A water manifold block has to hang under a 20 mm wide aluminium rail on the robot's centre line, and I need the piece between them. The block is 80 mm wide across the rail and 24 mm along it. It has two M5 threads in its top face, 28 mm either side of the centre line and 13 mm deep. Its top may sit 5 to 8 mm below the rail.

The block must come off for service with the rail in place, by a key from above. With its fittings it weighs under 0.5 kg; allow a 50 N tug on a tube as well, in any direction. The outermost tubes enter their fittings at the block's sides, 56 mm from the centre line. It is wet, outdoors, and stays on the rail for life. Quantity: 60 a year.

A flat plate across the rail does the job: 80 x 20 x 6 mm, laser-cut from 5052-H32, which welds well and stands the wet. It is fillet-welded to the rail's underside and ends flush with the block's sides. The corners have a 3 mm radius.

Two 5.5 mm clearance holes sit at 28 mm either side, over the block's threads. An 8.5 mm screw head there stays almost 14 mm clear of the rail's side, so a key reaches it straight from above.

At 6 mm thick, an M5 x 16 screw has 10 mm left in the block, twice its diameter, and doesn't reach the end of a 13 mm thread. A tug straight down on a side tube, 56 mm out, puts 25 x (1 + 56/28) = 75 N on the nearer screw, and half the block's weight makes that 78 N. At 18 mm from the rail's edge, it bends the plate at about 12 MPa, which is little even for aluminium softened by welding. Thickness is set by the screw and the weld, not by strength.

The model, in CadQuery:

```python
"""Pad."""

import cadquery as cq

PAD, PAD_X = (80, 20, 6), 28  # carries a bogie plate or a manifold
CLEAR = {3: 3.4, 4: 4.5, 5: 5.5, 6: 6.6}  # clearance holes, ISO 273

result = (
    cq.Workplane("XY")
    .box(*PAD, centered=(True, True, False))
    .edges("|Z")
    .fillet(3)
    .cut(
        cq.Workplane("XY")
        .pushPoints([(-PAD_X, 0), (PAD_X, 0)])
        .circle(CLEAR[5] / 2)
        .extrude(PAD[2])
    )
)
```
